The first gear of a small toy drive sits on the motor's shaft and turns a larger wheel at a quarter of the speed.

- Shaft: steel, knurled, 2 mm diameter, ending 9.5 mm from the motor's front face. The gear must stay on without glue.
- Mating wheel: acetal, 36 teeth, module 0.5, 20° pressure angle, profile shifted inward by 0.3 module, with 0.1 mm backlash already taken off its teeth.
- Centre distance: 11.25 mm.
- The wheel's teeth lie 7.5 to 10 mm from the motor's face. The gearbox bulkhead ends at 1.5 mm, and the gearbox cover's inner face is at 10.4 mm.
- Duty: up to 8,000 rpm, with frequent starts and reversals; torque limited to 1.3 mN·m.
- It should run quietly and survive with little grease.
- Demand is 400,000 a year.

A quarter of 36 gives nine teeth, and 2 × 11.25 / 0.5 = 45 teeth in all confirms it. Nine standard teeth would be badly undercut. I shift the profile outward by 0.3 module, which matches the wheel's inward shift, keeps the centre distance and thickens the roots. The tip diameter becomes 5.8 mm and the root 3.55 mm.

The bore is 1.96 mm, a press fit on the knurled shaft, with 0.8 mm of material left under the roots. The gear is 4.6 mm long, from 5.5 to 10.1 mm off the motor's face. That covers the wheel's full width and gives 4 mm of grip on the shaft, where a gear only as wide as the wheel would have 2 mm.

The tooth force is only 1.3 / 2.25 = 0.6 N, so plastic is enough. Moulded acetal runs more quietly than brass and leaves the mould with finished teeth. The wheel is acetal too, and the two would squeak and wear if they ran dry, so the teeth get a dab of grease at assembly.

CAD program (FreeCAD, mm):

```python
"""Pinion. Z runs along the motor's shaft, away from the motor, whose front face is at z = 5.5."""

import math
import FreeCAD as App
import Part
from FreeCAD import Vector

FAR = 45  # well past the gear's end
GRIP = 0.04
MODULE, BACKLASH, SHIFT = 0.5, 0.1, 0.3  # the centres are the standard ones, and the backlash comes off the large wheels' teeth
PINION_Z = 9
SHAFT_D = 2
COVER_IN = 15.9
GEAR_PLANES = (7.4, 10.2, 13)


def polar(radius, angle, z):
    a = math.radians(angle)
    return Vector(radius * math.cos(a), radius * math.sin(a), z)


def gear(teeth, z0, z1):
    """A 20 degree involute spur gear with a tooth on +X; pinions are shifted out and wheels in."""
    shift = SHIFT if teeth < 17 else -SHIFT
    pitch, pressure = MODULE * teeth / 2, math.radians(20)
    base = pitch * math.cos(pressure)
    root = pitch - MODULE * (1.25 - shift)
    tip = pitch + MODULE * (1 + shift)

    def involute(a):
        return math.tan(a) - a

    def half(r):
        thickness = math.pi / 2 + 2 * shift * math.tan(pressure) - BACKLASH / MODULE * (shift < 0)
        return math.degrees(thickness / teeth + involute(pressure) - involute(math.acos(min(base / r, 1))))

    def at(r, side, n):
        return polar(r, 360 * n / teeth + side * half(r), z0)

    start = max(base, root)
    middle = (start + tip) / 2
    edges = []
    for k in range(teeth):
        if root < base:
            edges.append(Part.LineSegment(at(root, -1, k), at(base, -1, k)).toShape())
        edges.append(Part.Arc(at(start, -1, k), at(middle, -1, k), at(tip, -1, k)).toShape())
        edges.append(Part.LineSegment(at(tip, -1, k), at(tip, 1, k)).toShape())
        edges.append(Part.Arc(at(tip, 1, k), at(middle, 1, k), at(start, 1, k)).toShape())
        if root < base:
            edges.append(Part.LineSegment(at(base, 1, k), at(root, 1, k)).toShape())
        edges.append(Part.LineSegment(at(root, 1, k), at(root, -1, k + 1)).toShape())
    return Part.Face(Part.Wire(edges)).extrude(Vector(0, 0, z1 - z0))


pinion = gear(PINION_Z, GEAR_PLANES[2] - 2, COVER_IN - 0.3)
pinion = pinion.cut(Part.makeCylinder((SHAFT_D - GRIP) / 2, FAR))

result = pinion
Part.show(result)
```
